- Covers a fan opening in a robot's flat top deck: warm air gets out, rain stays out (IP54).
- Datum: centre of the 36 mm opening, on the deck's top face; y points to the rear.
- Deck holes for screws from below: x ±37 mm at y −32 and +33 mm.
- The hood is bedded on the deck in sealant.
- A 40 mm fan hangs under the deck and moves 11 m³/h. Two of its screws come up at (−16, −16) and (16, 16) mm and need a hold.
- A round filter pad, 38 x 10 mm, belongs over the opening.
- Neighbours: a post's foot begins at y +46 mm. A 100 mm round column stands 96 mm inboard, at y −54 mm.
- Water that gets in must get out again.
- 120 a year.

Rain will enter any open slot, so the hood is built to let it in and out without reaching the opening. It is printed in PA12 with a 2.5 mm wall, since the undercuts would need a costly mould.

- Three slots, each 4 mm high, sit in the front wall, which leans out by 8 mm over its height and shelters them. They lie in a field sunk by 1.2 mm.
- A standpipe round the opening rises 33 mm, level with the top slot's upper edge. Its 37 mm bore grips the filter pad.
- Above the pipe 4.5 mm stays open: 523 mm², so the air passes at about 6 m/s.
- Notches 4 x 2.5 mm under the front and rear walls drain the floor, which is the deck itself. Sealant under the pipe, blocks and posts keeps this water out of the opening and the screw holes; the notches must stay free of it.
- Four corner blocks and two fan posts have 2.3 mm pilot holes for thread-forming screws.

The part in build123d (millimetres):

```python
"""Rear hood."""

import math
from build123d import *

PILOT = 2.3  # hole for a 2.9 thread-forming screw
CENTRE = [(0, 0)]


def pair(*points):
    """The points and their mirror images across x = 0."""
    return [(side * x, y) for x, y in points for side in ((-1, 1) if x else (1,))]


REAR_HOOD_SIDE, REAR_HOOD_END = [(42, 0), (40, 8), (24, 40), (-48, 40), (-40, 0)], [(45, 0), (45, 8), (29, 40)]
REAR_HOOD_SCREWS = pair((37, -32), (37, 33))
REAR_HOOD_SLOTS = [(68, 11), (60, 21), (50, 31)]
LOUVRE_FRAME, LOUVRE_SINK = 4, 1.2
HOOD_WALL = 2.5
FAN_SCREWS = [(-16, -16), (16, 16)]
FAN_HOLE = 36
SLOT_H, DRAIN, DRAINS = 4, (4, 2.5), pair((23.5, 0))  # rain that comes in by the slots runs out on the deck under the walls


def boss(d, low, high, at=CENTRE, plane=Plane.XY, mode=Mode.ADD):
    with Locations(*[Location(plane) * Pos(x, y, (low + high) / 2) for x, y in at]):
        Cylinder(d / 2, abs(high - low), mode=mode)


def bore(d, low, high, at=CENTRE, plane=Plane.XY):
    boss(d, low, high, at, plane, Mode.SUBTRACT)


def pad(wide, long, low, high, at=CENTRE, plane=Plane.XY, mode=Mode.ADD, r=0):
    with BuildSketch(plane.offset(low)) as outline:
        with Locations(*at):
            RectangleRounded(wide, long, r) if r else Rectangle(wide, long)
    extrude(outline.sketch, amount=high - low, dir=plane.z_dir, mode=mode)


def pocket(wide, long, low, high, at=CENTRE, plane=Plane.XY, r=0):
    pad(wide, long, low, high, at, plane, Mode.SUBTRACT, r)


def oval(long, wide, low, high, at=CENTRE, plane=Plane.XY, mode=Mode.ADD):
    with BuildSketch(plane.offset(low)) as outline:
        with Locations(*at):
            SlotOverall(long, wide)
    extrude(outline.sketch, amount=high - low, dir=plane.z_dir, mode=mode)


def outline_of(points, plane=Plane.XY, r=0, inset=0):
    """A polygon, set in by inset and with its corners rounded."""
    if sum(a[0] * b[1] - b[0] * a[1] for a, b in zip(points, points[1:] + points[:1])) < 0:
        points = points[::-1]
    with BuildSketch(plane) as outline:
        Polygon(*points, align=None)
        if inset:
            offset(amount=-inset, kind=Kind.INTERSECTION)
        if r:
            fillet(outline.vertices(), r)
    return outline.sketch


def face_off(point, normal, inset=0):
    """Cuts away what lies beyond a plane."""
    way = Vector(normal).normalized()
    split(bisect_by=Plane(Vector(point) - way * inset, z_dir=way), keep=Keep.BOTTOM)


def hood_body(side, end, inset):
    with BuildPart() as body:
        below = lambda points: [(points[0][0], -10)] + points + [(points[-1][0], -10)]
        extrude(outline_of(below(side), Plane.YZ, inset=inset), amount=60, both=True)
        extrude(outline_of(below(end + [(-x, z) for x, z in end[::-1]]), Plane.XZ, inset=inset), amount=60, both=True, mode=Mode.INTERSECT)
        face_off((0, 0, 0), (0, 0, -1))
        if not inset:
            fillet([e for e in body.edges() if e.bounding_box().max.Z > 1], 1.5)
    return body.part


side = REAR_HOOD_SIDE
end = REAR_HOOD_END
slots = REAR_HOOD_SLOTS
screws = REAR_HOOD_SCREWS
fan_screws = FAN_SCREWS

collar = slots[-1][1] + SLOT_H / 2  # a standpipe as high as the top slot keeps rain off the vent hole and holds the filter
with BuildPart() as cover:
    add(hood_body(side, end, 0))
    add(hood_body(side, end, HOOD_WALL), mode=Mode.SUBTRACT)
    with BuildPart(mode=Mode.SUBTRACT):  # the louvres lie in a sunk field
        extrude(outline_of(end + [(-x, z) for x, z in end[::-1]], Plane.XZ.offset(10), r=1.5, inset=LOUVRE_FRAME), amount=50, dir=(0, -1, 0))
        add(hood_body(side, end, LOUVRE_SINK), mode=Mode.SUBTRACT)
    for wide, z in slots:
        oval(wide, SLOT_H, 15, 60, [(0, z)], Plane.XZ, Mode.SUBTRACT)
    pad(10, 9, 0, 10, [(x + math.copysign(1.5, x), y) for x, y in screws], r=2)
    boss(FAN_HOLE + 5, 0, collar)
    pad(2 * end[0][0] - 2, HOOD_WALL, 0, 7)
    if fan_screws:
        boss(9, 0, 12, fan_screws)
    bore(FAN_HOLE + 1, 0, collar)
    bore(PILOT, 0, 9, [*screws, *fan_screws])
    pocket(DRAIN[0], 120, 0, DRAIN[1], DRAINS)

result = cover.part
```
